- Filling of the cushion pad behind a child's head and shoulders in a rocking chair.
- It goes into a cloth cover, 142 x 394 mm at its seam. The cover's turned-in edges leave a clear opening of 99 x 356 mm, with corners of 10 mm radius.
- Two harness straps, 25 mm wide, pass through the pad 70 mm either side of the middle, skewed 17° with their inner edges lower. Their centres lie 38 mm below the opening's upper edge and 61 mm above its lower one. Round each, the cover's bound edge takes up 41 x 15 mm.
- A rigid backrest lies behind it, and the child leans on the front.
- The pad may be up to 60 mm thick.
- Washed with its cover, and dried.
- 30,000 a year.

The child should not feel the panel behind, and the sewn edges must lie flat. So the core is thick in the middle, about 46 mm, and falls away in a shallow dome on both faces. The faces are alike, which lets both sides of the cover be cut the same.

In outline it is about 97 x 354 mm, 1.1 mm inside the cover's opening all round. It therefore sits between the turned-in edges and not on top of them, where it would make a ridge along the seam.

Two holes of about 43 x 17 mm follow the straps' skew and clear the bound edges, so the straps don't cut into the foam.

Polyurethane foam is moulded to this shape. Cutting it from a block would need a contoured cut on both faces. The side walls have a slight draft each way from the middle, where the mould parts.

CAD program (FreeCAD, mm):

```python
"""Head foam."""

import math
import FreeCAD as App
import Part
from FreeCAD import Vector

DRAFT = 1.5
CLOTH, ALLOWANCE, FOLD = 0.8, 10, 1.1  # the seam allowance is turned in all round; height of the fold
LENGTH, WIDTH, WAIST, UPPER_DIP, LOWER_DIP, RISE = 142, 394, 9, 23, 0, 24
BUTTONHOLE, BUTTONHOLE_SKEW, BUTTONHOLE_W, BINDING = (0, 70), 17, 3, 6  # in the head pad, for the shoulder straps
WEB_W = 25


def dome(rise, t):
    """One side of a pad above its seam, which lies in the XY plane: the cloth's outside moved in by t."""
    skirt = (rise - t) / 8  # the surface starts under the seam, which rounds its corners
    high = (rise - 0.9 * t + skirt) / (14 / 16 * 62 / 64)  # of the inner poles, for that rise in the middle
    spread = 1 + rise / 1400  # brings the seam out to the pad's length
    a, b = 1 - rise / 150, 1 - rise / 2200  # the poles next to the seam give it its slope

    def pole(u, v):
        dip = (UPPER_DIP if u < 0 else LOWER_DIP) * (abs(v) < b)
        inset, sink = (0.7 * t, 0.3 * t) if abs(u) >= a and abs(v) >= b else (t, 0.1 * t)  # the corners are shallow
        return Vector(
            u * ((LENGTH / 2 + CLOTH - dip) * spread - inset),
            v * (WIDTH / 2 + 2 - inset - WAIST * (abs(u) < 1)),
            high * (max(abs(u), abs(v)) < 1) - skirt - sink,
        )

    poles = [[pole(u, v) for v in (-1, -b, -0.9, 0, 0.9, b, 1)] for u in (-1, -a, 0, a, 1)]

    skin = Part.BSplineSurface()
    skin.buildFromPolesMultsKnots(poles, (5, 5), (7, 7), (0, 1), (0, 1), False, False, 4, 6)
    # the steep rim lies outside the foam and is left out
    skin.segment(0.05, 0.95, 0.05, 0.95)
    return skin.toShape().extrude(Vector(0, 0, -2 * rise))


def rounded_outline(centres, radius, z):
    """Wire at height z around the corner centres, which run counterclockwise."""
    edges = []
    n = len(centres)
    for i in range(n):
        start, end, after = (centres[(i + k) % n] + Vector(0, 0, z) for k in range(3))
        along = (end - start).normalize()
        turned = (after - end).normalize()
        out = Vector(along.y, -along.x, 0) * radius
        next_out = Vector(turned.y, -turned.x, 0) * radius
        middle = (along - turned).normalize() * radius
        edges.append(Part.LineSegment(start + out, end + out).toShape())
        edges.append(Part.Arc(end + out, end + middle, end + next_out).toShape())
    return Part.Wire(edges)


def drafted(centres, radius, height, taper):
    """Solid on the XY plane with rounded corners, narrowing upwards if taper > 0."""
    top_radius = radius - height * math.tan(math.radians(taper))
    return Part.makeLoft(
        [rounded_outline(centres, radius, 0), rounded_outline(centres, top_radius, height)],
        True,
        True,
    )


def opening(less=0):
    """What the turned-in allowances leave open above the plane of a pad's seam, drafted."""
    radius = ALLOWANCE - less
    x = (LENGTH - UPPER_DIP - LOWER_DIP) / 2 - (ALLOWANCE + less) - radius
    y = WIDTH / 2 - (WAIST + ALLOWANCE + less) - radius
    middle = Vector((UPPER_DIP - LOWER_DIP) / 2, 0, 0)
    corners = [middle + Vector(i * x, j * y, 0) for i, j in ((-1, -1), (1, -1), (1, 1), (-1, 1))]
    body = drafted(corners, radius, 40, DRAFT)
    for way in (1, -1):
        centre = Vector(BUTTONHOLE[0], -way * BUTTONHOLE[1], 0)
        angle = math.radians(90 - way * BUTTONHOLE_SKEW)
        reach = Vector(math.cos(angle), math.sin(angle), 0) * ((WEB_W + 4 - BUTTONHOLE_W) / 2)
        buttonhole = drafted(
            [centre - reach, centre + reach], BUTTONHOLE_W / 2 + BINDING + less, 40, -DRAFT
        )
        body = body.cut(buttonhole)
    return body


# the face and the lining rise alike
half = opening(FOLD).common(dome(RISE, CLOTH))
result = half.fuse(half.mirror(Vector(0, 0, 0), Vector(0, 0, 1))).removeSplitter()
Part.show(result)
```
